A clear acrylic dome closes the top of a hair dye mixer. Its flange lies over a flat plastic rim, and something soft has to seal the joint and hold the flange without straining it.

- Rim: flat, 274 mm inside, 314 mm outside.
- Dome: bore 291.8 mm at the flange, flange 314 mm across, flat underneath.
- A steel band, 298.6 mm inside, lies on the 2.6 mm flange. With the screws tight it rests on hard spacers, 4 mm high, which leave 1.4 mm between flange and rim.
- The ten spacers are 6 mm across, evenly spaced on a 306 mm circle. The flange has 10 mm wide notches round them, open outward, that reach in to a radius of 149.3 mm.
- The dome grows and shrinks with temperature and must stay free to do so.
- Splashes of peroxide and ammonia; 8 Hz vibration.
- It should stay on the dome when that is lifted off. 40 a year.

The gap is set by hard spacers, so the gasket's free thickness decides the squeeze. In closed-cell EPDM foam, 2 mm pressed to 1.4 mm is 30%, enough to seal and to damp rattle with little force on the acrylic. EPDM bears peroxide and ammonia.

The ring matches the flange, 291.8 mm inside and 314 mm outside, so none of it stands into the dome's opening. The ten notches are the flange's own: foam caught under a spacer would hold the band up. Inside the notches an unbroken track remains, from radius 145.9 to 149.3 mm, and those 3.4 mm do the sealing.

It is laser-cut from sheet, since 40 a year don't pay for a cutting die, and bonded to the dome. Foam shears easily, so the acrylic can still move over the rim.

The model, in CadQuery:

```python
"""Dome gasket."""

import cadquery as cq

RIM_R = 157
BAND_BORE_R = 149.3
RIM_SCREWS = range(0, 360, 36)
DOME_R = 148.5
DOME_T = 2.6
DOME_NOTCH = 10
DOME_GASKET_T = 2


def band(inner, outer, heights):
    """A curved wall about the dome's axis."""
    return (
        cq.Workplane("XY", origin=(0, 0, heights[0]))
        .circle(outer)
        .circle(inner)
        .extrude(heights[1] - heights[0])
    )


def dome_notches(height):
    """Open notches round the spacers, in which the acrylic can swell and shrink."""
    return (
        cq.Workplane("XY")
        .polarArray(BAND_BORE_R + DOME_NOTCH, -90, 360, len(RIM_SCREWS))
        .slot2D(2 * DOME_NOTCH, DOME_NOTCH)
        .extrude(height)
    )


gasket = band(DOME_R - DOME_T, RIM_R, (0, DOME_GASKET_T)).cut(dome_notches(DOME_GASKET_T))

result = gasket
```
